We need the ring that closes the top of a floating robot's round hull and carries its lid. Measure from the hull's axis and the wall's top edge, z = 0.

- Wall: polypropylene, 270 mm outer radius, 6 thick, with a dowel notch 5.4 wide at 135 degrees. The joint must be permanent and watertight.
- Lid: underside at z = 9, outer radius 240. Sixteen M5 screws on radius 220, at 5 and 31 degrees either side of 0, 90, 180 and 270. O-ring 405 x 5.
- Pads on the wall, tops at z = 0: four 40 wide with faces at 279, at 0, 90, 180 and 270; four 130 wide with faces at 276, between them.
- Antenna foot: two M4 screws at radius 255, 17 either side of the 51 degree line.
- A tray 340 x 180 with 20 mm corners must pass through.

It has to keep out 1 m of water. Ten a year.

The wall is polypropylene, so the ring is too, and the two can be welded. At ten a year I rout it from plate, from both sides.

A 3 mm deep pilot of 263.6 radius drops inside the wall with 0.4 play and centres the ring. The inner weld runs along its underside. A 4.8 mm hole takes a dowel that sets the angle. The 6 mm shoulder has eight lugs, flush with the pad faces, so each pad has an edge to weld against.

The tray needs a circle of 371 mm, and the bore is 390. Round it the ring is 15 thick, which leaves 3 mm under the 12 mm deep holes for the M5 inserts. The seal groove is 3.9 deep, which squeezes the 5 mm cord by 22%. Its inner wall has the O-ring's own inner radius, 202.5, because water presses the ring inward. The screws lie outside the seal, so they need no sealing.

The model, in CadQuery:

```python
"""Top ring. z = 0 is its underside; the wall's top edge, the brief's z = 0, lies at z = 6."""

import math
import cadquery as cq

ARMS = (0, 90, 180, 270)
BOW, PORT, STERN, STARBOARD = DIAGONALS = (315, 45, 135, 225)
HULL_R = 270
WALL_T = 6
WALL_GROOVE, WALL_PLAY, WALL_LEAD_IN = 3, 0.4, 1
TOP_RING_Z, WALL_TOP, SHOULDER_Z, LID_Z = 357, 363, 369, 372
PILOT_Z = WALL_TOP - WALL_GROOVE  # underside of the top ring's pilot, along which the inner weld runs
DOWEL_IN = 3.5
DOWEL_SEAT = 4.8
KEY_ANGLE = STERN  # where a dowel meets each edge of the wall
HATCH_R, LAND_R = 195, 234
SEAL_R, SEAL_CORD, GROOVE_W, GROOVE_DEPTH = 205, 5, 6.6, 3.9
GROOVE_IN = SEAL_R - SEAL_CORD / 2  # the ring hugs the inner wall, toward which the water presses it
PAD_FACE = 276
PAD_W = 40
PANEL_W = 130
LUG_ROOT_R = 4
HEX_POCKET = 3
LID_SCREW_R = 220
FOOT_SCREW_ANGLES, RIM_SCREW_ANGLES = (-5, 5), (-31, 31)
INSERT_M5 = (5, 9)
INSERT_M4 = (4, 6)
LID_INSERT_DEPTH, INSERT_DEPTH = 12, 7
MOUNT_R = 255
MOUNT_ANGLE = 51
MOUNT_SCREW_Y = 17


def polar(r, angle):
    return (r * math.cos(math.radians(angle)), r * math.sin(math.radians(angle)))


FOOT_SCREWS = [polar(LID_SCREW_R, arm + a) for arm in ARMS for a in FOOT_SCREW_ANGLES]
RIM_SCREWS = [polar(LID_SCREW_R, arm + a) for arm in ARMS for a in RIM_SCREW_ANGLES]
MOUNT_SCREWS = [polar(math.hypot(MOUNT_R, MOUNT_SCREW_Y), MOUNT_ANGLE + side * math.degrees(math.atan2(MOUNT_SCREW_Y, MOUNT_R))) for side in (-1, 1)]
KEY = polar(HULL_R - WALL_T / 2, KEY_ANGLE)


def at(z):
    return cq.Workplane("XY").workplane(offset=z)


def top_ring_shoulder(z, height):
    """The hull's shoulder, with a lug over each pad and panel."""
    shoulder = at(z).circle(HULL_R).extrude(height)
    for angles, face, width in ((ARMS, PAD_FACE + HEX_POCKET, PAD_W), (DIAGONALS, PAD_FACE, PANEL_W)):
        for angle in angles[:2]:
            lugs = at(z).rect(2 * face, width).extrude(height).edges("|Z").fillet(1)
            shoulder = shoulder.union(lugs.rotate((0, 0, 0), (0, 0, 1), angle))
    return (
        shoulder.edges("|Z")
        .filter(lambda e: abs(math.hypot(e.Center().x, e.Center().y) - HULL_R) < 0.01)
        .fillet(LUG_ROOT_R)
    )


top = LID_Z - TOP_RING_Z
pilot = (
    at(PILOT_Z - TOP_RING_Z)
    .circle(HULL_R - WALL_T - WALL_PLAY)
    .extrude(WALL_TOP - PILOT_Z)
    .faces("<Z")
    .edges()
    .chamfer(WALL_LEAD_IN)
)
land = at(0).circle(LAND_R).extrude(top)
hatch = at(0).circle(HATCH_R).extrude(top)
groove = at(top).circle(GROOVE_IN + GROOVE_W).circle(GROOVE_IN).extrude(-GROOVE_DEPTH)
lid_inserts = at(top).pushPoints(FOOT_SCREWS + RIM_SCREWS).circle((INSERT_M5[0] + 1) / 2).extrude(-LID_INSERT_DEPTH)
mount_inserts = at(SHOULDER_Z - TOP_RING_Z).pushPoints(MOUNT_SCREWS).circle((INSERT_M4[0] + 1) / 2).extrude(-INSERT_DEPTH)
dowel_seat = at(WALL_TOP - TOP_RING_Z).pushPoints([KEY]).circle(DOWEL_SEAT / 2).extrude(DOWEL_IN)

result = (
    pilot.union(top_ring_shoulder(WALL_TOP - TOP_RING_Z, SHOULDER_Z - WALL_TOP))
    .union(land)
    .cut(hatch)
    .cut(groove)
    .cut(lid_inserts)
    .cut(mount_inserts)
    .cut(dowel_seat)
)
```
